Each end of a pneumatic cylinder of Ø125 bore needs a closure that holds 8 bar, or 9.8 kN; taking the centre of the joint face as datum, there are M10 threads 22 deep at ±48 across and ±57 up, and the piston comes within 12 mm of the face when its stop is set farthest out. An air channel with a Ø6.5 mouth opens in the face 45 down and 52.5 across, on the left at one end and on the right at the other, and its rubber plug must be kept from blowing out. Near each mouth a Ø4 hole leads the air from the channel into the bore; its edge lies 8.5 from the face, and it must stay open. Outside, the cylinder is Ø135 with four ribs whose corners lie at ±58 across and ±67.5 up, and it has a top 52 wide at 79 up and a base 94 wide at 79 down; the closure follows this outline. A later version puts seven spring cartridges, up to Ø29, between piston and closure, one in the middle and six on Ø73. The yearly need is 1,000, for use in industrial plants.

At 1,000 a year a gravity die in A356 pays, where a pressure die would not. The cast walls therefore draw at 2° or more.

A spigot of Ø124.9 × 8 centres the cap and stays nearly 4 mm clear of the piston. It ends only 0.5 mm short of the air hole in the bore, so it can't be made longer. Its groove takes an O-ring 121 × 2.5, which seals on the bore and not on the joint face. The flat flange reaches past the bore at its corners and covers the channel's mouth on either side, so air pressure pushes the plug against it.

The flange is 13 thick at the four corners. Screw heads sit in spot faces at 11, so an M10 × 30 screw has 19 mm in the thread and carries 2.5 kN. The middle rises to a 33 mm dome, which makes room for seven Ø31 pockets with 7 mm of metal above them. Six Ø10 cores between them even out the wall.

CAD program (build123d, mm):

```python
"""End cap. Its joint face lies on z = 0, and +y is up."""

import math
from build123d import *

BLEND = 4
PILOT_PLAY = 0.1
EDGE_BREAK = 0.5
CYL_HALF_H = 79
CYL_D = 135
BORE = 125
TOP_HALF_W, BASE_HALF_W, RIB_Y, RIB_Z, SHELF_Z = 26, 47, 58, 67.5, 69
CAP_T, CAP_TAB_T, CAP_H, CAP_DOME_D, CAP_CROWN_D = 13, 5, 33, 129, 110
CAP_WALL, CAP_SPIGOT_L, CAP_RING_AT, CAP_RECESS = 7, 8, 4, 8
CAP_SCREW_Y, CAP_SCREW_Z, CAP_M, CAP_SEAT_D, CAP_SEAT = 96, 114, 10, 16.5, 11
POCKET_D = 31
POCKET_PCD = 73
CORING_D, CORING_PCD = 10, 97
CLEARANCE = {3: 3.4, 4: 4.5, 5: 5.5, 6: 6.6, 8: 9, 10: 11, 16: 17.5}
CAP_RING = (121, 2.5)
SQUEEZED = 0.8
GROOVE_WIDE = 1.25
DIE_DRAFT = 2
DIE_FILLET = 2
UP = (Align.CENTER, Align.CENTER, Align.MIN)
CUT = Mode.SUBTRACT
DOWNWARD = Rot(180, 0, 0)


def disc(d, z0, z1, mode=Mode.ADD):
    """A round boss, or with CUT a hole, between two heights."""
    with Locations((0, 0, min(z0, z1))):
        Cylinder(d / 2, abs(z1 - z0), align=UP, mode=mode)


def taper(d0, d1, z0, z1, mode=Mode.ADD):
    with Locations((0, 0, z0)):
        Cone(d0 / 2, d1 / 2, z1 - z0, align=UP, mode=mode)


def lean(height, angle=DIE_DRAFT):
    """How far a drafted wall draws in over this height."""
    return height * math.tan(math.radians(angle))


def turned(*corners):
    """Half the section of a round piece, from its corners as (diameter, height)."""
    with BuildSketch(Plane.XZ) as section:
        Polygon(*[(d / 2, z) for d, z in corners], align=None)
    return section.sketch


def hoop(inner, outer, z0, z1):
    return turned((inner, z0), (outer, z0), (outer, z1), (inner, z1))


def groove_sizes(bore, ring, z, depth=SQUEEZED):
    """Root diameter and flanks of the groove for an O-ring that seals outward against a bore."""
    return bore - 2 * depth * ring[1], z - GROOVE_WIDE * ring[1] / 2, z + GROOVE_WIDE * ring[1] / 2


def ring_groove(bore, ring, z, depth=SQUEEZED):
    root, z0, z1 = groove_sizes(bore, ring, z, depth)
    return hoop(root, bore + 2, z0, z1)


def level(builder, z):
    """The edges that lie at one height."""
    return builder.edges().filter_by(lambda e: all(abs((e @ t).Z - z) < 0.01 for t in (0, 0.5, 1)))


def circles(builder, d):
    return builder.edges().filter_by(GeomType.CIRCLE).filter_by(lambda e: abs(e.radius - d / 2) < 0.01)


def polar(r, angle):
    return r * math.cos(math.radians(angle)), r * math.sin(math.radians(angle))


def on_circle(pcd, count, start):
    return [Pos(*polar(pcd / 2, start + k * 360 / count)) for k in range(count)]


def on_corners(x, y):
    return [Pos(i * x / 2, k * y / 2) for i in (-1, 1) for k in (-1, 1)]


CAP_SCREWS = on_corners(CAP_SCREW_Y, CAP_SCREW_Z)


def barrel_outline():
    """The round barrel with its four corner ribs."""
    with BuildSketch() as outline:
        upper = [(RIB_Y, RIB_Z), (TOP_HALF_W / 2, SHELF_Z), (-TOP_HALF_W / 2, SHELF_Z), (-RIB_Y, RIB_Z)]
        Polygon(*upper, (-RIB_Y, -RIB_Z), (RIB_Y, -RIB_Z), align=None)
        Circle(CYL_D / 2 - 0.2)
        fillet(outline.vertices().filter_by(lambda v: abs(v.X) > TOP_HALF_W), 2.5)
        fillet(outline.vertices().filter_by(lambda v: abs(v.X) < TOP_HALF_W), CYL_D)
    return outline.sketch


def cartridge_pockets(depth):
    """The cores that hang from z = 0 into a piston or cap: seven pockets, and six small ones that even out the wall."""
    with BuildPart() as cores:
        for d, places in ((POCKET_D, [Pos(), *on_circle(POCKET_PCD, 6, 30)]), (CORING_D, on_circle(CORING_PCD, 6, 0))):
            with Locations(*places):
                taper(d - 2 * lean(depth), d + 2 * lean(BLEND), -depth, BLEND)
        fillet(level(cores, -depth), DIE_FILLET)
    return cores.part


def cap_tabs():
    with BuildSketch() as tabs:
        for side, half_w in ((1, TOP_HALF_W), (-1, BASE_HALF_W)):
            with Locations((0, side * (CYL_HALF_H - 8))):
                RectangleRounded(2 * half_w, 16, 2.5)
    return tabs.sketch


def cap_outside():
    with BuildPart() as outside:
        extrude(barrel_outline(), CAP_T, taper=DIE_DRAFT)
        fillet(level(outside, CAP_T), 0.8)
        with BuildPart() as tabs:
            extrude(cap_tabs(), CAP_TAB_T, taper=DIE_DRAFT)
            fillet(level(tabs, CAP_TAB_T), 0.8)
        fillet(outside.edges(Select.NEW).filter_by(lambda e: e.center().Z > 0.1), DIE_FILLET)
        taper(CAP_DOME_D, CAP_CROWN_D, CAP_T, CAP_H)
        fillet(level(outside, CAP_H), 3)
        fillet(circles(outside, CAP_DOME_D), DIE_FILLET)
    return outside.part


def cap_hollow():
    mouth = BORE - 2 * CAP_WALL
    with BuildPart() as hollow:
        taper(mouth + 2 * lean(CAP_SPIGOT_L + BLEND), mouth - 2 * lean(CAP_RECESS), -CAP_SPIGOT_L - BLEND, CAP_RECESS)
        fillet(level(hollow, CAP_RECESS), 1.5)
        add(Pos(0, 0, CAP_RECESS) * DOWNWARD * cartridge_pockets(CAP_H - CAP_WALL - CAP_RECESS))
    return hollow.part


with BuildPart() as cap:
    add(cap_outside())
    disc(BORE - PILOT_PLAY, -CAP_SPIGOT_L, 0)
    chamfer(level(cap, -CAP_SPIGOT_L), EDGE_BREAK)
    revolve(ring_groove(BORE, CAP_RING, -CAP_RING_AT), Axis.Z, mode=CUT)
    add(cap_hollow(), mode=CUT)
    with Locations(*CAP_SCREWS):
        disc(CLEARANCE[CAP_M], 0, CAP_T, CUT)
        disc(CAP_SEAT_D, CAP_SEAT, CAP_T, CUT)

result = cap.part
```
